This hollow shaft runs through a robot's forearm and turns the wrist. It passes on 1,900 N m at peak, and the wrist's load can bend it with 3,900 N m at the front bearing.

From its rear end, z = 0, to its front end, z = 715, it joins two steel flanges. Each has a spigot of 64.96, 5 long, and holes on an 82 mm circle: ten for M10 screws and two for 10 mm dowels. The twelve are evenly spaced. Looking squarely at either end of the shaft, with the same x axis to the right, the dowels are at 15° and 165°, counter-clockwise from x. A ball bearing with a bore of 100 sits from z = 681 to 701, and a lip seal runs on the same diameter up to 713. At assembly the shaft is pushed in from the front, rear end first, through that bearing.

Another shaft, 36 across, turns inside it. The forearm's bore is 133 at its narrowest. Build rate: 1,000 a year.

The shaft is a thick tube, so it is turned from S355 tube and only drilled, reamed and tapped at its ends.

The bearing sets the outside. The front 39 mm are 99.98 for bearing and seal. Everything behind is 99, so it passes freely through the bearing at assembly.

The bore is 63. That leaves 13.5 mm round the inner shaft and a wall of 18, in which the M10 threads on the 82 circle have metal on both sides. At the front bearing the bending stress is 3,900,000 / 79,600 = 49 MPa and the shear 1,900,000 / 159,200 = 12 MPa, both low for S355.

Both ends are alike: a 65 pilot 8 deep, ten threads and two dowel seats. Under full bending the most loaded screw at the front sees about 2 × 3,900 / (10 × 0.041) = 19 kN, well below the preload of a class 12.9 M10.

The model, in build123d:

```python
"""Roll shaft. Here z runs from front to rear: the front end lies at z = -885, the rear end at z = -170."""

import math
from functools import cache
from typing import NamedTuple
from build123d import *

TIGHT = 0.02
WIDE_SLIP = 0.05  # on the dowel holes of the mating piece
PITCH = {3: 0.5, 4: 0.7, 5: 0.8, 6: 1, 8: 1.25, 10: 1.5, 12: 1.75, 16: 2}
CLEARANCE = {3: 3.4, 4: 4.5, 5: 5.5, 6: 6.6, 8: 9, 10: 11, 12: 13.5, 16: 17.5}
COUNTERBORE = {4: 8, 5: 10, 6: 11, 8: 15, 10: 18, 12: 20, 16: 26}
SCREW_HEAD = {3: (5.5, 2.5), 4: (7, 3), 5: (8.5, 4), 6: (10, 5), 8: (13, 6), 10: (16, 8), 12: (18, 10), 16: (24, 14)}  # ISO 4762: head, key
PIN = (10, 20)  # the dowels that clock every flange from the base to the tool
PIN_LAND, PIN_WAIST = 1.8, 8  # far from a large pilot they are diamond pins, which bear only round the axis
X, Y, Z = Vector(1, 0, 0), Vector(0, 1, 0), Vector(0, 0, 1)


def facing(way, x=0.0, y=0.0, z=0.0):
    """The plane through a point that looks along an axis."""
    return Plane((x, y, z), x_dir=Y if abs(way.X) > 0.5 else X, z_dir=way)


def flipped(plane):
    return Plane(plane.origin, x_dir=plane.x_dir, z_dir=-plane.z_dir)


def polar(r, angle):
    return r * math.cos(math.radians(angle)), r * math.sin(math.radians(angle))


def circle_of(d, count, first=None):
    """Evenly spaced spots; they straddle the x axis unless the first angle is given."""
    return [polar(d / 2, (180 / count if first is None else first) + 360 * k / count) for k in range(count)]


def revolved(points, plane=Plane.XY):
    """A solid from its half section (r, z)."""
    points = [p for p, q in zip(points, points[1:] + points[:1]) if math.dist(p, q) > 1e-6]
    return plane * Solid.revolve(Face(Wire.make_polygon([(r, 0, z) for r, z in points])), 360, Axis.Z)


class Round(NamedTuple):
    """A turned shape: from z = start, steps (diameter, up to z) outside and inside; every outer corner has a lead-in."""

    start: float
    outside: list
    inside: list = ()
    edge: float = 0.5

    def line(self, steps, way):
        points, z0 = [], self.start
        for k, (d, z1) in enumerate(steps):
            drops = [way * (d - steps[j][0]) / 2 if 0 <= j < len(steps) else self.edge for j in (k - 1, k + 1)]
            c0, c1 = (min(max(drop, 0), self.edge) if d else 0 for drop in drops)
            points += [(d / 2 - way * c0, z0), (d / 2, z0 + c0), (d / 2, z1 - c1), (d / 2 - way * c1, z1)]
            z0 = z1
        return points

    @property
    def end(self):
        return self.outside[-1][1]

    def section(self):
        return self.line(self.outside, 1) + self.line(self.inside or [(0, self.end)], -1)[::-1]

    def solid(self, plane=Plane.XY):
        return revolved(self.section(), plane)


class Holes(NamedTuple):
    """Drilled holes, of full size to `depth`; tapped at that size to `thread`; kind: drill, flat (bottomed) or ream."""

    name: str
    plane: Plane
    spots: list
    d: float
    depth: float
    over: float = 0
    thread: float = 0
    kind: str = "drill"
    fine: float = 0

    @property
    def pitch(self):
        return self.fine or PITCH[self.d]

    @property
    def drill(self):
        return round(self.d - self.pitch + 0.01, 1) if self.thread else round(self.d - 0.2, 1) if self.kind == "ream" else self.d

    @property
    def sized(self):
        """How deep the tap or the reamer goes."""
        return self.depth - 0.5 if self.kind == "ream" else self.thread

    def solids(self):
        r, top = self.drill / 2, self.over + 0.5
        point = 0 if self.kind == "flat" else r / math.tan(math.radians(59))
        step = [(r, -self.sized), (self.d / 2, -self.sized)] if self.sized else []
        hole = revolved([(0, -self.depth - point), (r, -self.depth), *step, (self.d / 2, top), (0, top)])
        return [self.plane * Pos(x, y) * hole for x, y in self.spots]

    def threads(self):
        ends = [[tuple(self.plane.from_local_coords((x, y, z))) for z in (0, -self.thread)] for x, y in self.spots]
        return [{"male": False, "d": self.d, "pitch": self.pitch, "from": a, "to": b} for a, b in ends]


def tapped(name, plane, spots, m, thread, fine=0):
    return Holes(name, plane, spots, m, thread + math.ceil(2 * (fine or PITCH[m])), thread=thread, fine=fine)


class Screws(NamedTuple):
    """A set of cap screws. Its plane lies on the tapped piece and looks toward the heads, `grip` away."""

    m: int
    length: int
    grip: float
    spots: list

    def taps(self, name, plane, through=0):
        return tapped(name, plane, self.spots, self.m, math.ceil(max(self.length - self.grip, through) + 2 * PITCH[self.m]))

    def holes(self, name, plane, sunk=0, thick=None):
        seat = plane.offset(self.grip)
        seats = [Holes(name + " seats", seat, self.spots, COUNTERBORE[self.m], 0, sunk, kind="flat")] if sunk else []
        return [*seats, Holes(name, seat, self.spots, CLEARANCE[self.m], (thick or self.grip) + 1)]

    def placed(self, *places):
        return [place * Pos(x, y, self.grip) * make_cap_screw(self.m, self.length) for place in places for x, y in self.spots]

    @property
    def bought(self):
        return f"ISO4762 M{self.m}x{self.length}"


class Pins(NamedTuple):
    """The dowels of a flange. Their plane lies on the piece that they are pressed into and looks toward its mate."""

    spots: list
    diamond: bool = False

    def seats(self, plane):
        return Holes("dowel seats", plane, self.spots, PIN[0] - TIGHT, PIN[1] / 2 + 1, kind="ream")

    def holes(self, plane):
        return Holes("dowel holes", flipped(plane), [(x, -y) for x, y in self.spots], PIN[0] + WIDE_SLIP, PIN[1] / 2 + 2, kind="ream")

    def placed(self, *places):
        pin = make_diamond_pin() if self.diamond else make_dowel(PIN)
        return [place * Pos(x, y, -PIN[1] / 2) * Rot(0, 0, math.degrees(math.atan2(y, x))) * pin for place in places for x, y in self.spots]


ROLL_BEARING = (100, 140, 20)
ROLL_FROM, ROLL_TO, ROLL_BORE, ROLL_PILOT = -885, -170, 63, 65
ROLL_SHAFT = Round(ROLL_FROM, [(ROLL_BEARING[0] - TIGHT, -846), (99, ROLL_TO)], [(ROLL_PILOT, ROLL_FROM + 8), (ROLL_BORE, ROLL_TO - 8), (ROLL_PILOT, ROLL_TO)])
ROLL_PINS = Pins(circle_of(82, 12)[:6:5])
ROLL_SCREWS = Screws(10, 30, 11, [spot for spot in circle_of(82, 12) if spot not in ROLL_PINS.spots])


def turned(shape, *cuts):
    with BuildPart() as part:
        with BuildSketch(Plane.XZ):
            add(Face(Wire.make_polygon(list(dict.fromkeys(shape.section())))))
        revolve(axis=Axis.Z)
        for cut in cuts:
            add(cut if isinstance(cut, Solid) else cut.solids(), mode=Mode.SUBTRACT)
    return part.part


ROLL_TAPS = [cut for plane in (facing(Z, z=ROLL_TO), facing(-Z, z=ROLL_FROM)) for cut in (ROLL_SCREWS.taps("flange threads", plane), ROLL_PINS.seats(plane))]


@cache
def make_cap_screw(m, length):
    head, key = SCREW_HEAD[m]
    tip = min(0.12 * m, 0.6)
    with BuildPart() as part:
        add(revolved([(0, -length), (m / 2 - tip, -length), (m / 2, tip - length), (m / 2, 0), (head / 2, 0), (head / 2, 0.9 * m), (head / 2 - 0.09 * m, m), (0, m)]))
        with BuildSketch(Plane.XY.offset(m)):
            RegularPolygon(key / 2, 6, major_radius=False)
        extrude(amount=-0.55 * m, mode=Mode.SUBTRACT)
    return part.part


@cache
def make_dowel(size):
    return turned(Round(0, [size], edge=0.8))


@cache
def make_diamond_pin():
    """Its upper half is relieved along x."""
    (d, length), waist = PIN, PIN_WAIST / 2
    tip = waist * math.sqrt(d ** 2 - PIN_LAND ** 2) / (PIN_WAIST - PIN_LAND)
    with BuildPart() as part:
        add(make_dowel(PIN))
        with BuildSketch(Plane.XY.offset(length / 2)):
            Circle(d)
            Polygon((waist, 0), (0, tip), (-waist, 0), (0, -tip), mode=Mode.SUBTRACT)
        extrude(amount=length, mode=Mode.SUBTRACT)
    return part.part


result = turned(ROLL_SHAFT, *ROLL_TAPS)
```
